Please design the left-hand length of the rear foot of a welding lathe's bed. The bed is made in three equal lengths of 4,900 mm, welded end to end.

Datum: the left end, and the centre line of the guideway above. "Out" is away from the work.
- A web 100 wide is welded along the centre line.
- Five floor pads, 120 × 500 × 30, lie across underneath, centred at 490 and then every 980.
- M24 floor anchors stand 190 out, at 460 and then every 980.
- A toothed rack starts near the right end. Its M12 × 70 screws come down 198 in, at 4,689.7 and 4,809.1, through 53 of rack and cover.
- Three box ties, 100 wide and 50 high, are welded to the inner edge at 150, 1,750 and 3,350. They run to the bed's front foot, which has its own anchors and levelling screws 190 out on its far side.

The headstock puts about 70 kN on this side. The length must be lifted level on its pads, drawn down and then grouted. Flux dust and slag fall on it. We need two a year.

The anchors lie 190 out and the rack's screws 198 in, so the foot has to be wide. Flat bar 500 × 20 in S235 leaves 60 and 52 mm from those holes' centres to its edges and covers the pads' full length. It is sawn to 4,900 and drilled; no face needs machining, because the bed is levelled at erection.

The thickness follows from the threads. An M12 × 70 screw under 53 mm of rack and cover has 17 mm left, which 20 mm of plate takes in full.

Each anchor gets a 26 mm clearance hole. Beside it, 60 mm further along and still over the pad, is an M20 thread for a levelling screw. The screw pushes on the pad to raise the bar and the anchor's nut pulls it down, so each of the five stations can be set by itself. The screws stand on the outer side only, and the bar alone would tip inward on them. It is therefore levelled after the ties are welded, when the front foot's screws hold up the other side. Even then the screws alone do not bring it level. Bar, web and guideway weigh about 9.1 kN, 190 mm in from the screws, which bends each of the three ties with 0.58 kN m. Box of 100 × 50 × 5, 1,000 mm long, then slopes 2.5 mm in a metre at its ends, and the bar's inner edge hangs 1.2 mm lower than its outer one. Steel shims must be packed between each pad and the inner edge until the bar is level across, before the nuts are tightened and the grout is poured.

CAD program (build123d, mm):

```python
"""Left rear sole, standing on its left end: z runs along the bed, x out from the guideway's centre line, and y up from the middle of the thickness."""

import math
from collections import namedtuple
from build123d import *

Y = Vector(0, 1, 0)
Z = Vector(0, 0, 1)
CLEAR = {3: 3.2, 4: 4.5, 5: 5.5, 6: 6.6, 8: 9, 10: 11, 12: 13.5, 16: 17.5, 20: 22, 24: 26}  # ISO 273
GAUGE = 1500
BED_X0 = -1230
BED_L = 4900
PADS = 5
SOLE = (500, 20)
ANCHOR, ANCHOR_OUT, ANCHOR_ASIDE = (24, 85), 190, 30  # thread, height above the floor
LEVELLER = 20  # a screw beside each anchor lifts the machine level, for its plate to be grouted
Rack = namedtuple("Rack", "module teeth wide high screw screws screw_up")
BED_RACK, BED_RACK_X0, BED_RACKS = Rack(5, 190, 50, 50, 12, 25, 18), 3400, 3
BED_RACK_Y = 570


def row(pitch, count, middle=0):
    return [middle + pitch * (k - (count - 1) / 2) for k in range(count)]


def flank(normal, offset):
    """An upright face; points on it are (across, z)."""
    return Plane(normal * offset, Z.cross(normal), normal)


def section(size):
    """Flat bar, or box tube with corners of two walls' radius."""
    with BuildSketch() as shape:
        if len(size) == 2:
            Rectangle(*size)
        else:
            wide, high, wall = size
            RectangleRounded(wide, high, 2 * wall)
            RectangleRounded(wide - 2 * wall, high - 2 * wall, wall, mode=Mode.SUBTRACT)
    return shape.sketch


def rack_length(rack):
    return rack.teeth * math.pi * rack.module


def rack_screws(rack):
    return row(rack_length(rack) / rack.screws, rack.screws, rack_length(rack) / 2)


def holes(d, points=((0, 0),), face=Plane.XY, depth=None):
    """Holes in the part being built: right through, or to a depth below the face."""
    with Locations(*[face.location * Pos(*p) for p in points]):
        Hole(d / 2, depth)


PAD_STATIONS = row(BED_L / PADS, PADS, BED_L / 2)
BED_RACK_SCREWS = [BED_RACK_X0 + k * rack_length(BED_RACK) + x for k in range(BED_RACKS) for x in rack_screws(BED_RACK)]
number = 0

with BuildPart() as bar:
    extrude(section(SOLE), BED_L)
    holes(CLEAR[ANCHOR[0]], [(-ANCHOR_OUT, z - ANCHOR_ASIDE) for z in PAD_STATIONS], flank(Y, 0))
    holes(LEVELLER, [(-ANCHOR_OUT, z + ANCHOR_ASIDE) for z in PAD_STATIONS], flank(Y, 0))
    if number is not None:
        stations = [x - BED_X0 - number * BED_L for x in BED_RACK_SCREWS]
        holes(BED_RACK.screw, [(GAUGE / 2 - BED_RACK_Y + BED_RACK.screw_up, z) for z in stations if 0 < z < BED_L], flank(Y, 0))

result = bar.part
```
